Four round cables, 5 mm thick, run through the hollow forearm of a robot into its wrist. In the forearm they twist by up to 195° each way, and that twist must not travel on into the wrist.

What is needed, 300 times a year, is something that holds the four cables where they enter and closes the opening round them.

- Seat: a bore of Ø64 in an aluminium casting, 6 mm deep, with a shoulder of Ø60 at its floor. The neighbouring casting, open to Ø62 for the cables, comes behind the mouth afterwards and ends 1 mm short of the seat.
- The cables may be spread round the centre as you like, within Ø40.
- They come with plugs on both ends, and must not be nicked or crushed. Some grease and dust.

The cables have to be gripped without being hurt, so the part is rubber: a disc of NBR, 5 mm thick, laser-cut from sheet.

It is Ø64.6 for the Ø64 bore. The 0.6 mm of squeeze holds and seals it without screws or glue. The shoulder stops it in front, and the next casting keeps it from falling out behind.

Four holes lie evenly on a 20 mm circle. They are 4.5 mm for 5 mm cables, so each cable is gripped all round and can't turn in its hole. That keeps the twist in the forearm. Between neighbouring holes there is 9.6 mm of rubber, so each grips on its own.

The blank is cut with closed holes. The slits that let the cables in are made with a knife when it is fitted.

The model, in build123d:

```python
"""Wrist grommet. Grips and seals the four leads where they enter the wrist; the knife slits that let them in are left out"""

import math
from build123d import *

GROMMET_T, GROMMET_PRESS, GROMMET_GRIP = 5, 0.6, 0.5
EARTH_D = 4.5
LEADS = {  # the robot's leads, diameter first; the other two numbers place them elsewhere and aren't used here
    "J1 power": (10, 17.5, 100), "J1 encoder": (6, 17.5, 64), "J2 power": (10, 17.5, 28), "J2 encoder": (6, 17.5, -8),
    "J3 power": (7, 17.5, -44), "J3 encoder": (6, 17.5, -80), "J4 power": (5, 17.5, 172), "J4 encoder": (5, 7, 180),
    "J5 power": (5, 7, 108), "J5 encoder": (5, 7, 36), "J6 power": (5, 7, -36), "J6 encoder": (5, 7, -108),
    "user": (6, 17.5, -116), "air": (6, 17.5, -152), "arm earth": (EARTH_D, 17.5, 136)}
FORK_GROMMET_D = 64
FORK_GROMMET_PCD = 20


def top(z, x=0, y=0):
    return Plane((x, y, z), (1, 0, 0), (0, 0, 1))


def polar(r, angle):
    return r * math.cos(math.radians(angle)), r * math.sin(math.radians(angle))


def ring(pcd, count, start=0):
    return [polar(pcd / 2, start + 360 * k / count) for k in range(count)]


def disc(d, at=(0, 0)):
    return Face(Wire.make_circle(d / 2, top(0, *at)))


def prism(plane, face, low, high, draft=0):
    """The face carried along the plane's normal; with draft it narrows as it rises from low."""
    base, way = face.moved(Pos(0, 0, low)), Vector(0, 0, high - low)
    solid = Solid.extrude_taper(base if high > low else -base, way, draft) if draft else Solid.extrude(base, way)
    return solid.moved(plane.location)


def cut(*shapes):
    add(list(shapes), mode=Mode.SUBTRACT)


def flat(face, thickness, holes=(), cutouts=()):
    """A laser blank; holes are (x, y, diameter)."""
    add(prism(Plane.XY, face, 0, thickness))
    cut(*[prism(Plane.XY, opening, -1, thickness + 1) for opening in [*(disc(d, (x, y)) for x, y, d in holes), *cutouts]])


with BuildPart() as grommet:
    flat(disc(FORK_GROMMET_D + GROMMET_PRESS), GROMMET_T, [(x, y, LEADS["J5 power"][0] - GROMMET_GRIP) for x, y in ring(FORK_GROMMET_PCD, 4, 45)])

result = grommet.part
```
